Inside a vacuum tube of Ø37 bore, a four-wheeled trolley supports the rear of two sliding shafts. It rolls along the tube while the shafts turn within it. Measure from its middle plane.

- Wheels: 3 × 8 × 3 ball bearings, centred on that plane at 14.5 mm radius, 90° apart, rolling lengthwise, each between two 0.5 mm shims. Two neighbouring ones have Ø3 pins. The other two have eccentric axles, with a Ø4 head at one end and an M2 tail and nut at the other. All axles suit a 10 mm grip.
- Shaft bearings: two of 12 × 21 × 5, from 6 to 11 mm on either side. A Ø14.5 spacer, 12 mm long, parts their inner rings.
- Rotors of Ø36 turn 13 mm ahead and 17 mm behind.

Allow 25 N a wheel, an estimate. The tube is pumped past the trolley, so leave gas a way through. Everything runs dry and is baked at 230 °C. Sixty a year.

Four wheels and two bearings have to share a 37 mm bore, and gas must still get by. The trolley is therefore a slim hub with four lugs, turned from 316L bar and then milled out between the lugs.

The hub is Ø24 × 22 mm, which leaves 1.5 mm of wall round the Ø21.01 bearing seats. The seats lie 12 mm apart, the same as the spacer, so inner and outer rings line up. The Ø19 bore between them gives shoulders that touch the outer rings only.

The lugs reach Ø36, 0.5 mm short of the tube, and the wheels stand out by the same amount. Each lug is 10 mm wide with a 4.2 mm slot for wheel, shims and 0.2 mm of play. The slots run on through the hub's wall, because the wheels reach in to 10.5 mm radius.

Two lugs have plain Ø3 holes and two have stepped ones, so the fitter sets the play against fixed wheels.

CAD program (OpenSCAD, mm):

```openscad
// Trolley. It stands on one end at z = 0, so the middle plane that the brief measures from lies at z = 11.

$fn = 96;
eps = 0.01;

EDGE = 0.3;
LEAD_IN = 0.5;
LOOSE_PLAY = 0.1;
SLIDE_FIT = 0.01;  // dry bearings go on by hand: journals lie so much under their size (g5), and seats over it (G6)

// MR83ZZ
WHEEL_BORE = 3;
WHEEL_D = 8;
WHEEL_W = 3;

// 6801ZZ
LARGE_D = 21;
LARGE_W = 5;
LARGE_RELIEF_D = 19;
LARGE_SEAT_D = LARGE_D + SLIDE_FIT;

SHIM_T = 0.5;
NUT_M = 2;
TUBE_D = 40;
TUBE_BORE = 37;
LUG_W = 10;
WHEEL_SLOT_W = WHEEL_W + 2 * (SHIM_T + LOOSE_PLAY);
PIN_D = WHEEL_BORE;
AXLE_HEAD_D = 4;
ROTOR_D = 36;

TROLLEY_L = 22;
TROLLEY_HUB_D = 24;
TROLLEY_LUG_L = 14;
TROLLEY_SLOT_L = 10;
TROLLEY_FILLET = 3;
TROLLEY_ANGLES = [0, 90, 180, 270];
TROLLEY_WHEEL_R = (TUBE_BORE - WHEEL_D) / 2;
SET_WHEEL_ANGLES = [0, 90];
FIXED_WHEEL_ANGLES = [180, 270];

middle = TROLLEY_L / 2;

// Places on a circle, their z pointing outward and their x along the axis.
module radial(r, z, angles) {
    for (a = angles)
        rotate([0, 0, a]) translate([r, 0, z]) rotate([0, 90, 0]) children();
}

// Places on a circle, their z along its tangent.
module tangential(r, z, angles) {
    for (a = angles)
        rotate([0, 0, a]) translate([r, 0, z]) rotate([-90, 0, 0]) children();
}

// The room of an eccentric axle in a lug: its head in one cheek, its tail in the other.
module eccentric_hole() {
    reach = LUG_W / 2 + LEAD_IN;
    cylinder(d = AXLE_HEAD_D, h = reach);
    translate([0, 0, -reach]) cylinder(d = NUT_M, h = reach + eps);
}

// four lugs; gas passes between them
module star() {
    intersection() {
        circle(d = ROTOR_D);
        offset(r = -TROLLEY_FILLET) offset(delta = TROLLEY_FILLET) {
            square([TUBE_D, LUG_W], center = true);
            square([LUG_W, TUBE_D], center = true);
            circle(d = TROLLEY_HUB_D);
        }
    }
}

// A bearing seat with a chamfered rim, open at z = 0.
module bearing_seat() {
    translate([0, 0, -eps]) {
        cylinder(d = LARGE_SEAT_D, h = LARGE_W + eps);
        cylinder(r1 = LARGE_SEAT_D / 2 + EDGE + eps, r2 = LARGE_SEAT_D / 2, h = EDGE + eps);
    }
}

module wheel_slot() {
    linear_extrude(ROTOR_D)
        hull()
            for (side = [-1, 1])
                translate([side * (TROLLEY_SLOT_L - WHEEL_SLOT_W) / 2, 0])
                    circle(d = WHEEL_SLOT_W);
}

module trolley() {
    difference() {
        union() {
            cylinder(d = TROLLEY_HUB_D, h = TROLLEY_L);
            translate([0, 0, middle])
                linear_extrude(TROLLEY_LUG_L, center = true) star();
        }
        translate([0, 0, -eps]) cylinder(d = LARGE_RELIEF_D, h = TROLLEY_L + 2 * eps);
        bearing_seat();
        translate([0, 0, TROLLEY_L]) mirror([0, 0, 1]) bearing_seat();
        radial(0, middle, TROLLEY_ANGLES) wheel_slot();
        tangential(TROLLEY_WHEEL_R, middle, FIXED_WHEEL_ANGLES)
            cylinder(d = PIN_D, h = LUG_W + 2 * LEAD_IN, center = true);
        tangential(TROLLEY_WHEEL_R, middle, SET_WHEEL_ANGLES) eccentric_hole();
    }
}

trolley();
```
